Please design the insulating body of a C14 mains inlet, 10 A, 250 V. Datum: front face of the 0.8 mm steel panel, at the inlet's middle; x right, y back, z up.

- Panel opening: x ±10.15. The sill is at z −13.8. The top is open until a cover's edge, also 0.8 thick, comes down to z 14.1. The inlet drops in from above and has no screws.
- Plug: C13 to IEC 60320, recess floor at y 16.
- Metal blades, 4 × 2 mm, moulded in: live and neutral at (2, ±7), earth at (−2, 0).
- A data block, also moulded in, forms part of the left wall: 9 high, y 2.5 to 19, face at x −8.05. It has a foot 1.3 wide in the floor, with a 1 mm ear above and below.

Cords push and pull with up to 60 N. Flame-retardant grade. 200,000 a year.

The body has to be trapped by two sheet edges, so those set its outside. A 24 × 31 mm flange, 2 mm thick, bears on the panel when a cord is pushed in. Behind it, ribs 10 mm long above and below leave 1 mm grooves for the 0.8 mm sill and cover edge. In a 60 N pull the ribs' roots see 60 / (2 × 10 × 1.8) = 1.7 MPa in shear. Each rib takes 30 N about 0.9 mm out from its root, so bending adds 30 × 0.9 × 6 / (10 × 1.8²) = 5 MPa, still little for a glass-filled nylon.

The material is PA6-GF30 V0, moulded round the blades and data block, with two side cores for the grooves. The recess is 16.5 × 24.5 mm at its mouth, with two 5 mm chamfered corners that key the plug. Walls are about 1.6 mm and the floor is 3 mm, enough to grip the blades. Recess and outside have 0.5° draft, and the mouth is rounded 0.5 mm to guide the plug.

The part in CadQuery (millimetres):

```python
"""Inlet body. Its origin is the middle of the flange's back."""

import cadquery as cq

T = 0.8  # sheet of the panel and the cover
FLANGE_SIZE, FLANGE_T, BODY_SIZE, BODY_L = (24, 31), 2, (19.7, 27.6), 19
CAVITY_SIZE, CAVITY_L, CAVITY_CHAMFER, INLET_RIB_X = (16.5, 24.5), 18, 5, (-3.4, 6.6)
BLADE_W, BLADE_T = 4, 2
TAIL_W = 7
POWER_BLADES, EARTH_BLADE = [(2, -7), (2, 7)], (-2, 0)  # line, neutral; earth
FLOOR_Y = CAVITY_L - FLANGE_T
BLOCK_X, BLOCK_Y, BLOCK_H, BLOCK_FOOT = 0.2 - CAVITY_SIZE[0] / 2, 2.5, 9, 1.3
CONTACT_X = BLOCK_X - 0.92


def block(xs, ys, zs):
    return cq.Workplane(origin=(xs[0], ys[0], zs[0])).box(xs[1] - xs[0], ys[1] - ys[0], zs[1] - zs[0], centered=False)


def across(y):
    """The workplane across the case at y, with its normal along +y."""
    return cq.Workplane(cq.Plane((0, y, 0), (1, 0, 0), (0, 1, 0)))


def inlet_outline(size, c, radius):
    w, h = size[0] / 2, size[1] / 2
    corners = [(w, -h), (w, h), (c - w, h), (-w, h - c), (-w, c - h), (c - w, -h)]
    return (
        cq.Sketch()
        .polygon([*corners, corners[0]])
        .vertices("not >X")
        .fillet(1)
        .reset()
        .vertices(">X")
        .fillet(radius)
        .reset()
    )


def inlet_cavity():
    return across(-FLANGE_T).placeSketch(inlet_outline(CAVITY_SIZE, CAVITY_CHAMFER, 2.5)).extrude(CAVITY_L, taper=0.5)


def inlet_shell():
    return across(0).placeSketch(inlet_outline(BODY_SIZE, CAVITY_CHAMFER + 0.9, 3)).extrude(BODY_L, taper=0.5)


def block_outline():
    """The data block is moulded into a window of the inlet's left wall; two ears key it into the floor."""
    half, foot = BLOCK_H / 2, BLOCK_X + BLOCK_FOOT
    return (
        block((-BODY_SIZE[0], BLOCK_X), (BLOCK_Y, BODY_L), (-half, half))
        .union(block((BLOCK_X, foot), (FLOOR_Y, BODY_L), (-half, half)))
        .union(block((CONTACT_X, foot), (FLOOR_Y + 1, FLOOR_Y + 2), (-half - 1, half + 1)))
    )


def blade_slot():
    """A blade is moulded into the inlet's floor by a barb; behind it is the solder tail."""
    half, barb = BLADE_W / 2, FLOOR_Y + 0.8
    edge = [
        (half, FLOOR_Y - 1),
        (half, barb),
        (half + 0.7, barb),
        (half + 0.2, BODY_L - 0.6),
        (TAIL_W / 2, BODY_L),
        (TAIL_W / 2, BODY_L + 1),
    ]
    return (
        cq.Workplane("XY")
        .polyline([*edge, *[(-x, y) for x, y in edge[::-1]]])
        .close()
        .extrude(BLADE_T / 2, both=True)
    )


# ribs behind the sill and the cover's lip
ribs = (
    cq.Workplane("XZ", origin=(sum(INLET_RIB_X) / 2, T + 1.1, 0))
    .rarray(1, BODY_SIZE[1] + 1, 1, 2)
    .box(INLET_RIB_X[1] - INLET_RIB_X[0], 2, 1.8)
)

body = (
    cq.Workplane("XZ")
    .rect(*FLANGE_SIZE)
    .extrude(FLANGE_T)
    .edges("|Y")
    .fillet(1.5)
    .union(inlet_shell())
    .union(ribs)
    .cut(inlet_cavity())
)
body = body.faces("<Y").edges().fillet(0.5)  # mouth
body = body.cut(block_outline())
for x, z in [*POWER_BLADES, EARTH_BLADE]:
    body = body.cut(blade_slot().translate((x, 0, z)))

result = body
```
